Please design the bowl that hangs under a solvent filter's head and encloses a 10 in cartridge. Heights run down from the bowl's top edge.

- Head: a smooth 84 bore for a radial seal from 0 to 6, then an M90 × 3 internal thread from 12 to 27.
- A bracket below the head has a 92 hole that the bowl must pass.
- Cartridge: 68 in diameter, its lower end at 259, with a short tail to 261 that rests on the bowl's floor.
- Drain: a G1/8 bleed valve, 15 of thread, in the underside, 22 off centre.
- Total length at most 300.

Isopropanol or PGMEA at up to 6.9 bar, 15 to 40 °C. The cartridge is changed twice a year by one person with a spanner from below. 60 bowls a year.

Pressure and a clean, repeatable seal decide this part. I turn it from polypropylene rod, bored in one piece so that there is no bottom joint to leak.

The bore is 74, which leaves 3 round the cartridge for the flow. The outside is 90, the thread's own size, and passes the bracket. The plain wall is then 8. The wall is thinnest under the O-ring's groove, (81 - 74) / 2 = 3.5, where the hoop stress is at most 0.69 × 37 / 3.5 = 7.3 MPa.

An O-ring sits in a groove on the neck and seals radially, so tightness does not depend on torque. The thread carries 0.69 × 5,540 mm² = 3.8 kN.

The floor lies at 261 to meet the cartridge's tail. It is 15 thick inside the spanner's hexagon, the length of the bleed valve's thread, so the bowl is 276 long. A 65 mm hexagon, 9 high, is milled on the underside for the spanner. Beside its flats the floor is 15 - 9 = 6 thick.

CAD program (CadQuery, mm):

```python
"""Filter bowl."""

import math

import cadquery as cq

BOWL_THREAD = 90
BOWL_ENGAGED = 15
BOWL_NECK = 84
BOWL_BORE = 74
BOWL_L = 276
BOWL_FLOOR = 15
BOWL_GROOVE = (81, 2.6)
BOWL_RING_Z = -3.5
BOWL_HEX = (65, 9)
BOWL_SEAT = 27
BOWL_DRAIN_AT = (-22, 0)
G8 = 9.73


def seal_groove(groove, z):
    root, width = groove
    return (
        cq.Workplane("XY", origin=(0, 0, z - width / 2))
        .circle(root / 2 + width)
        .circle(root / 2)
        .extrude(width)
    )


(flats, high), neck, shoulder = BOWL_HEX, BOWL_NECK / 2 - 0.1, BOWL_ENGAGED - BOWL_SEAT

body = (
    cq.Workplane("XY", origin=(0, 0, high - BOWL_L))
    .circle(BOWL_THREAD / 2)
    .extrude(shoulder - (high - BOWL_L))
    .faces(">Z").edges().chamfer(1.8)
    .faces("<Z").edges().fillet(3)
)
spigot = (
    cq.Workplane("XY", origin=(0, 0, shoulder))
    .circle(neck)
    .extrude(-shoulder)
    .faces(">Z").edges().chamfer(0.5)
)
bore = (
    cq.Workplane("XY", origin=(0, 0, BOWL_FLOOR - BOWL_L))
    .circle(BOWL_BORE / 2)
    .extrude(BOWL_L - BOWL_FLOOR)
    .faces("<Z").edges().fillet(6)
)
# for the spanner
hexagon = (
    cq.Workplane("XY", origin=(0, 0, -BOWL_L))
    .polygon(6, flats / math.cos(math.pi / 6))
    .extrude(high)
)
drain = (
    cq.Workplane("XY", origin=(0, 0, -BOWL_L))
    .center(*BOWL_DRAIN_AT)
    .circle(G8 / 2)
    .extrude(BOWL_FLOOR)
)

result = (
    body.union(spigot)
    .cut(bore)
    .union(hexagon)
    .cut(seal_groove(BOWL_GROOVE, BOWL_RING_Z))
    .cut(drain)
)
```
